- Clamps an M8 inductive switch to the end of a pneumatic gripper; customers may add the switch later.
- Datum: centre of the flat aluminium pad it sits on. X runs along the switch, Z out from the pad.
- Pad: 15 along X, 22 across. The gripper's body overhangs one end, at 7.5 along X, and reaches 27.5 out.
- Switch: axis at Z 6, Y 0, passing into a hole in the overhang. It slides to its stop, then must stay.
- Threads in the pad: M2.5, 7.5 deep, at (0, −7.5), (3.5, 7.5) and (−3.5, 7.5).
- The bracket must stay on when no switch is fitted.
- Load: the switch's few grams, robot acceleration and a tug on its cable.
- Dry factory air; 3,000 a year.

With 3,000 a year and a bore, a slit and three stepped holes in each, moulding forms everything at once. PA6-GF30 is stiff enough to clamp yet bends at the slit.

The block is 15 × 22 × 12 mm and fits under the overhang with no gap; if one comes out long, the play in the screw holes lets it move 0.15 mm away. With the axis at half its thickness, the 8.1 mm bore leaves 1.95 mm of wall towards the pad and outwards.

A 1 mm slit opens the bore to one side. The single M2.5 screw there closes it on the switch. The two screws on the other side hold the bracket whether or not a switch is fitted. Their heads sink 2.6 mm, and 16 mm screws reach 6.6 mm into the pad.

The outside and the screw holes have 1° of draft; the short seats for the heads are straight. The hole pins meet in the middle, so they widen only a little; those of the clamping screw stop on the slide that forms the slit. Small pockets beside the clamping screw keep that ear from becoming a thick lump. One slide forms bore and slit.

The part in CadQuery (millimetres):

```python
"""Sensor bracket."""

from math import radians, tan
import cadquery as cq

BRACKET_T, BRACKET_W, BRACKET_H, BRACKET_R, BRACKET_BLEND, BRACKET_DRAFT = 12, 22, 15, 1.2, 0.7, 1
SLIT = 1
SWITCH_BORE = 8.1
BRACKET_SCREWS = [(0, -7.5), (3.5, 7.5), (-3.5, 7.5)]  # two hold it; the first closes the slit on the switch, and is only snug while none is fitted
BRACKET_HOLE = 2.8
BRACKET_BORE = 4.9
BRACKET_BORE_DEPTH = 2.6
BRACKET_CORES = [(4.8, -7), (-4.8, -7)]  # keep the ears' walls even
BRACKET_CORE_L, BRACKET_CORE_W, BRACKET_CORE_DEPTH = 4.4, 2, 3.5


def bracket_block():
    outline = cq.Sketch().rect(BRACKET_H, BRACKET_W).vertices().fillet(BRACKET_R)
    return (
        cq.Workplane("XY")
        .placeSketch(outline)
        .extrude(BRACKET_T, taper=BRACKET_DRAFT)
        .faces(">Z")
        .edges()
        .fillet(BRACKET_BLEND)
    )


def bracket_pins():
    """Screw holes and coring as the pins of one mould half form them; the pins meet in the middle, but at the clamping screw they stop on the slit's slide."""
    flare = BRACKET_T / 2 * tan(radians(BRACKET_DRAFT))
    screws = (
        cq.Workplane("XY")
        .pushPoints(BRACKET_SCREWS)
        .circle(BRACKET_HOLE / 2 + flare)
        .extrude(BRACKET_T / 2, taper=BRACKET_DRAFT)
    )
    cores = (
        cq.Workplane("XY")
        .pushPoints(BRACKET_CORES)
        .slot2D(BRACKET_CORE_L, BRACKET_CORE_W, 90)
        .extrude(BRACKET_CORE_DEPTH, taper=BRACKET_DRAFT)
    )
    return screws.union(cores)


def bracket_clamp(length):
    """The switch's bore and the slit that opens it towards -Y."""
    reach = BRACKET_W / 2 + 2
    middle = cq.Workplane("YZ", origin=(0, 0, BRACKET_T / 2))
    bore = middle.circle(SWITCH_BORE / 2).extrude(length / 2, both=True)
    slit = middle.center(-reach / 2, 0).rect(reach, SLIT).extrude(length / 2, both=True)
    return bore.union(slit)


pins = bracket_pins()
screw_bores = (
    cq.Workplane("XY", origin=(0, 0, BRACKET_T - BRACKET_BORE_DEPTH))
    .pushPoints(BRACKET_SCREWS)
    .circle(BRACKET_BORE / 2)
    .extrude(BRACKET_BORE_DEPTH)
)

result = (
    bracket_block()
    .cut(pins)
    .cut(pins.mirror("XY", (0, 0, BRACKET_T / 2)))
    .cut(screw_bores)
    .cut(bracket_clamp(BRACKET_H + 2))
)
```
